The back of a watch winder box has a port for its power switch and its low-voltage socket. This plate covers the port and holds both.

Datum: the port's centre, seen from behind.

- The port is 52 × 24 mm, in a wooden panel. Pilot holes for 2.9 mm screws lie at x = ±35 on the centre line.
- Snap-in rocker switch at x = −11: it needs a cut-out of 19.4 × 13 mm, and its bezel is 21 × 15 mm.
- Socket at x = 13: M12 thread with flats 11 mm apart, above and below. Its flange is 13.8 mm across, its nut 14 mm across flats. It must not turn when the nut is tightened.
- A thumb presses the switch with up to 20 N.
- It carries 5 V only, indoors.
- 20,000 a year; keep the tooling cheap.

Nothing here needs depth, so a flat plate does the job and a mould would be wasted money. I die-cut it from black 2 mm ABS sheet, with all its holes in the same stroke.

At 84 × 34 mm with 4 mm corners, it overlaps the port by 5 mm above and below and by 16 mm at each end. The wood therefore backs it on all sides when the switch is pressed, and the free span is only 24 mm. The two 3.4 mm screw holes sit 7 mm from the ends.

The socket's hole is 12.2 mm across with flats 11.2 mm apart, so the socket cannot turn under its nut. Between that hole and the switch's cut-out 8.2 mm of plate remains, enough to keep bezel, flange and nut apart.

The part in CadQuery (millimetres):

```python
"""Rear plate."""

import cadquery as cq

PLATE_W, PLATE_H, PLATE_T, PLATE_R, PLATE_SCREWS, SCREW_CLEAR = 84, 34, 2, 4, (-35, 35), 3.4
SWITCH_X = -11
SWITCH_CUT = (19.4, 13)
SOCKET_X = 13
SOCKET_CUT = (12.2, 11.2)


def flatted(d, across, height):
    return (
        cq.Workplane("XY")
        .circle(d / 2)
        .extrude(height)
        .intersect(cq.Workplane("XY").rect(d, across).extrude(height))
    )


plate = (
    cq.Workplane("XY")
    .rect(PLATE_W, PLATE_H)
    .extrude(PLATE_T)
    .edges("|Z")
    .fillet(PLATE_R)
)
plate = plate.cut(
    cq.Workplane("XY").center(SWITCH_X, 0).rect(*SWITCH_CUT).extrude(PLATE_T)
)
plate = plate.cut(flatted(*SOCKET_CUT, PLATE_T).translate((SOCKET_X, 0, 0)))
plate = plate.cut(
    cq.Workplane("XY")
    .pushPoints([(x, 0) for x in PLATE_SCREWS])
    .circle(SCREW_CLEAR / 2)
    .extrude(PLATE_T)
)

result = plate
```
